Design the outer half of a child-sized robot's arm. Heights are from the shoulder axis, y across the arm, x outward from the plane where the halves meet at the shoulder.

- The inner half has bosses at x 0 for three 4.2 mm screws: y ±34, height 12, and y 0, height -36.
- Four M3 screws hold the finished arm on its hub, at y ±21, heights ±25. They must be reachable with the arm closed.
- A 116 mm trim disc with its ring covers the shoulder. Its centre is at x 35.5, height -2, and it leans back 14°. It needs a recess 8 mm deep, and its three hooks, 10 mm wide, catch behind a 2.5 mm floor at radius 42: one at the top, and one on each side 35° below level.
- A soft hand is held at the wrist by two 2.9 mm screws from inside, y ±20, height -196. They come through wells of the inner half that end at x 44, and the back of the hand has a 7 mm hole round each.
- A child's pull reaches 3.1 N m at the shoulder.
- Stay within x 65. 2,000 a year.

Everything but the wrist's screws can hide under the trim disc, so the shoulder becomes a round pocket with the screws in its floor. The shell is moulded in ABS with 2.5 mm walls and painted.

The pocket leans 14° while the mould opens straight outward, so its wall tapers by 16° and still releases. Its inner corner is rounded to 1.2 mm. Three deep wells take the screws into the inner half, and four 8 mm holes let a driver reach the hub's screws. The whole arm therefore comes off without being split. Three slots take the disc's hooks.

At the wrist two bosses, 5.8 mm across at the tip, reach into the hand and receive its screws. Each has four ribs round its foot for the back of the hand to lie on, so the screws don't crush the soft wall. The cuff ends in an arc, with a notch and a shallow border round it.

The wrist's bosses must not be thick at their root. With a solid step 9.5 mm across for the hand, and screw holes that stop 5.6 mm short of the painted face, the plastic would be over 5 mm thick in a 2.5 mm wall, and a sink mark would be likely to show there. So the holes run to x 59.6, 2 mm short of that face, each boss is only twice as wide as its screw, and the ribs are 1.5 mm thick at their root. The plastic there is then nowhere over 3 mm thick. The ribs measure 12 mm across the boss, so the hand rests on 2.5 mm of each, beyond its 7 mm hole.

CAD program (CadQuery, mm):

```python
"""Outer arm shell, as on the left arm. Here x counts from the robot's middle and z from the floor: the brief's x 0 is x 218, and the shoulder axis is at z 604."""

import math
from itertools import accumulate
import cadquery as cq

SHOULDER_Z = 604
WALL = 2.5
SEAM = 0.4
DRAFT = 0.75
LEAN = 2
ROOT_R = 1.2
ARM_ROWS = (
    (26, 252, 278, 270, 2.5, 2.3, 367), (46, 238, 280, 267, 2.5, 2.4, 377), (62, 228, 280, 263, 2.5, 2.4, 386), (75, 221, 280, 258, 2.5, 2.4, 398),
    (85, 215, 280, 251, 2.45, 2.4, 414), (92, 208, 279, 243, 2.35, 2.4, 442), (93, 200, 275, 235, 2.3, 2.4, 480), (91, 194, 271, 229, 2.3, 2.6, 512),
    (87, 189, 268, 224, 2.2, 2.9, 536), (85, 182, 266, 221, 2.1, 3.1, 553), (80, 176, 263, 218, 2.2, 3.4, 576), (74, 174, 256, 214, 2.4, 3.8, 604),
    (65, 177, 247, 211, 2.5, 3.6, 635), (50, 183, 241, 209, 2.5, 3, 657), (35, 189, 233, 208, 2.3, 2.5, 668), (20, 197, 222, 207.5, 2.1, 2.2, 673.5),
    (6, 204, 211, 207, 2, 2, 675))
HAND_MID_X = 252
CUFF_CLIMB = 6  # degrees: the cuff's edge climbs toward the body
CUFF_Z, CUFF_RISE, CUFF_NOTCH = 374, 21, (56, 42, 397)  # notch: width below, width above, top
CUFF_BORDER = (3.5, 0.8)  # the sunken border round the notch: width, depth
WRIST_SCREWS = [(-20, 408), (20, 408)]
WRIST_X = 262
WRIST_BOSS_D = 5.8
WRIST_RIB, WRIST_RIB_X = (12, 1.4), 274.3  # the four ribs of each boss, which the back of the hand lies on: across the boss, thick; where they begin
ARM_DISC_AT = (253.5, 0, 602)
ARM_DISC_LEAN = 14
DISC_R = 58
DISC_SUNK = 8
DISC_TAPER = 16  # degrees, so that the leaning pocket leaves its mould
SNAP_R, SNAP_W, SNAP_T, SNAP_BARB, SNAP_TURNS = 42, 10, 1.8, 0.7, (90, 215, 325)
SMALL_PILOT = 2.3
LARGE_CLEAR = 4.6
WELL_D = 8.6
ARM_HUB_PITCH = (42, 50)
ARM_SCREWS, ARM_JOINT_X = [(-34, 616), (34, 616), (0, 568)], 218

ARM_DISC = cq.Plane(ARM_DISC_AT, (0, 1, 0), (math.cos(math.radians(ARM_DISC_LEAN)), 0, math.sin(math.radians(ARM_DISC_LEAN))))


def curve(knots, rows):
    """A smooth curve that passes through the rows at their knots and never overshoots them."""
    rates = [[(v - u) / (t - s) for u, v in zip(a, b)] for a, b, s, t in zip(rows, rows[1:], knots, knots[1:])]
    slopes = [rates[0], *([2 * p * q / (p + q) if p * q > 0 else 0 for p, q in zip(a, b)] for a, b in zip(rates, rates[1:])), rates[-1]]

    def at(s):
        k = min(max(sum(s >= knot for knot in knots) - 1, 0), len(rates) - 1)
        h = knots[k + 1] - knots[k]
        t = (s - knots[k]) / h
        return [(1 + 2 * t) * (1 - t) ** 2 * a + t * (1 - t) ** 2 * h * p + t * t * (3 - 2 * t) * b + t * t * (t - 1) * h * q
                for a, b, p, q in zip(rows[k], rows[k + 1], slopes[k], slopes[k + 1])]
    return at


def even(rows, count):
    """So many rows along the given ones, at even steps."""
    knots = [0, *accumulate(math.dist(a, b) for a, b in zip(rows, rows[1:]))]
    along = curve(knots, rows)
    return [along(knots[-1] * k / (count - 1)) for k in range(count)]


def round_about(count):
    """Sine and cosine of so many bearings from the front, starting behind, at even steps."""
    turns = [math.tau * (k + 0.5 - count / 2) / count for k in range(count)]
    return [(math.sin(turn), math.cos(turn)) for turn in turns]


def ovals(rows, count, around=round_about(36), lean=0):
    """Rings of points through rows of ovals, which lean in from their widest line."""
    rings = []
    # the height weighs three times in the spacing of the rings
    for half, front, back, mid, n_front, n_back, z, *_ in even([(*r, r[6], r[6]) for r in rows], count):
        rings.append([])
        for s, c in around:
            end, n = (front, n_front) if c > 0 else (back, n_back)
            out = (abs(s) ** n + abs(c) ** n) ** (-1 / n)
            deep = (end - mid) * out * abs(c)
            rings[-1].append(cq.Vector(mid + deep, -(half - abs(deep) * math.tan(math.radians(lean))) * out * s, z))
    return rings


def inset(rings, wall):
    """The rings moved in by a wall, square to the skin and mitred at its creases; the two end rings stay level."""
    moved = []
    for k, ring in enumerate(rings):
        steps = [(rings[j], rings[j + 1]) for j in (k - 1, k) if 0 <= j < len(rings) - 1]
        moved.append([])
        for i, point in enumerate(ring):
            along = ring[(i + 1) % len(ring)] - ring[i - 1]
            normals = [along.cross(b[i] - a[i]).normalized() for a, b in steps]
            moved[-1].append(point - (normals[0] + normals[-1]) * (wall / (1 + normals[0].dot(normals[-1]))))
    for end in (moved[0], moved[-1]):
        level = sum(p.z for p in end) / len(end)
        end[:] = [cq.Vector(p.x, p.y, level) for p in end]
    return moved


def loop(ring):
    """A smooth closed wire through a ring of points, in six spans."""
    count, span = len(ring), len(ring) // 6
    at = lambda i: ring[i % count]
    way = lambda i: ((at(i + 1) - at(i - 1)) * 8 - (at(i + 2) - at(i - 2))) * (1 / 12)
    return cq.Wire.assembleEdges([
        cq.Edge.makeSpline([at(i + k) for k in range(span + 1)], tangents=[way(i), way(i + span)], parameters=list(range(span + 1)), scale=False)
        for i in range(0, count, span)])


def limb(wall=0.0):
    """The left arm, about y = 0; with a wall, the room inside."""
    rings = inset(ovals(ARM_ROWS, 3 * len(ARM_ROWS), lean=LEAN), wall)
    return cq.Workplane(obj=cq.Solid.makeLoft([loop(ring) for ring in rings]))


def cones(d, plane, points, narrow, wide, draft=DRAFT):
    """Round bosses or holes with draft, square to a plane: d across at the first distance from it, and wider at the second."""
    length = abs(wide - narrow)
    radii = [d / 2, d / 2 + length * math.tan(math.radians(draft))]
    if wide < narrow:
        radii.reverse()
    cone = cq.Solid.makeCone(*radii, length)
    return cq.Workplane(plane).workplane(offset=min(narrow, wide)).pushPoints(points).eachpoint(lambda loc: cone.moved(loc), True)


def flared_bar(plane, at, turn, reach, length, width, height, draft):
    """A bar that lies along this turn about a point and ends at its reach; it widens as it rises from the plane."""
    more = 2 * height * math.tan(math.radians(draft))
    return (
        cq.Workplane(plane)
        .transformed(rotate=(0, 0, turn), offset=at)
        .center(reach - length / 2, 0)
        .rect(length, width)
        .workplane(offset=height)
        .rect(length + more, width + more)
        .loft()
        .val()
    )


def disc_pocket(plane, wall=0.0):
    """The pocket that a disc lies in, with a radius round its floor; with a wall, its outside."""
    floor = DISC_R + SEAM + wall - (DISC_SUNK + wall) * math.tan(math.radians(DISC_TAPER))
    pocket = cones(2 * floor, plane, [(0, 0)], -DISC_SUNK - wall, 14, DISC_TAPER)
    return pocket.edges(cq.selectors.RadiusNthSelector(0)).fillet(ROOT_R + wall)


def hook_slots(plane):
    """A slot in the pocket's floor for each hook of the disc."""
    return cq.Workplane().newObject([
        flared_bar(plane, (0, 0, -DISC_SUNK - WALL - 0.5), turn, SNAP_R - 0.1, SNAP_T + SNAP_BARB + 0.3, SNAP_W + 0.4, WALL + 1, DISC_TAPER)
        for turn in SNAP_TURNS])


def outside_seam(past):
    """The room of the outer shell, from so far past the arm's seam."""
    edge = [(x + past, z) for x, z in [*((row[3], row[6]) for row in ARM_ROWS[:-2]), (ARM_ROWS[-1][3], 685)]]
    return (
        cq.Workplane("XZ")
        .spline(edge)
        .lineTo(300, edge[-1][1])
        .lineTo(300, 360)
        .lineTo(edge[0][0], 360)
        .close()
        .extrude(150, both=True)
    )


def below_cuff():
    depth, _, outer, *_ = ARM_ROWS[4]
    climb = 100 * math.tan(math.radians(CUFF_CLIMB))
    outline = (
        cq.Workplane("YZ", origin=(outer - 100, 0, climb))
        .moveTo(-depth, CUFF_Z + CUFF_RISE)
        .threePointArc((0, CUFF_Z), (depth, CUFF_Z + CUFF_RISE))
        .lineTo(depth, 350)
        .lineTo(-depth, 350)
        .close()
    )
    return cq.Workplane(obj=cq.Solid.extrudeLinear(outline.val(), [], cq.Vector(200, 0, -2 * climb)))


def cuff_notch(gap):
    below, above, top = CUFF_NOTCH
    return (
        cq.Workplane("YZ", origin=(HAND_MID_X + 14, 0, 0))
        .polyline([(-below / 2 - gap, CUFF_Z), (below / 2 + gap, CUFF_Z), (above / 2 + gap, top + gap), (-above / 2 - gap, top + gap)])
        .close()
        .extrude(30)
        .edges("|X and >Z")
        .fillet(6 + gap)
    )


def cuff_border():
    width, depth = CUFF_BORDER
    return cuff_notch(width).cut(limb(depth))


def arm_wells(wall=0.0, end=275):
    """The wells of the screws under the shoulder disc; with a wall, their outside."""
    start = ARM_JOINT_X + WALL - wall
    return cones(WELL_D + 1.6 * wall, "YZ", ARM_SCREWS, start, end)


def wrist_ribs():
    """Four thin ribs round the foot of each wrist boss, where a solid step would leave a sink mark."""
    across, thick = WRIST_RIB
    return cq.Workplane().newObject([
        flared_bar("YZ", (y, z, WRIST_RIB_X), turn, across / 2, across / 3, thick, 2 * WALL, DRAFT)
        for y, z in WRIST_SCREWS for turn in (0, 90, 180, 270)])


room = limb(WALL).cut(disc_pocket(ARM_DISC, WALL))
room = room.faces("%CONE or %TORUS").edges("%BSPLINE").fillet(ROOT_R)
room = room.cut(arm_wells(WALL)).cut(cones(WRIST_BOSS_D, "YZ", WRIST_SCREWS, WRIST_X, 300)).cut(wrist_ribs())

part = outside_seam(SEAM / 2).intersect(limb()).cut(room)
part = part.union(arm_wells(WALL, ARM_JOINT_X + 14))
part = part.cut(disc_pocket(ARM_DISC)).cut(hook_slots(ARM_DISC)).cut(below_cuff()).cut(cuff_notch(SEAM))
part = part.cut(cuff_border())
part = part.cut(arm_wells())
part = part.cut(cq.Workplane("YZ", origin=(ARM_JOINT_X - 1, 0, 0)).pushPoints(ARM_SCREWS).circle(LARGE_CLEAR / 2).extrude(301 - ARM_JOINT_X))

# for the screws that hold the arm on its hub
hub_holes = (
    cq.Workplane("YZ", origin=(ARM_JOINT_X, 0, SHOULDER_Z))
    .rect(*ARM_HUB_PITCH, forConstruction=True)
    .vertices()
    .circle(4)
    .extrude(300 - ARM_JOINT_X)
)
part = part.cut(hub_holes)
part = part.cut(cones(SMALL_PILOT - 0.3, "YZ", WRIST_SCREWS, WRIST_X + 15.6, WRIST_X))  # they end 2 short of the painted face

result = part
```
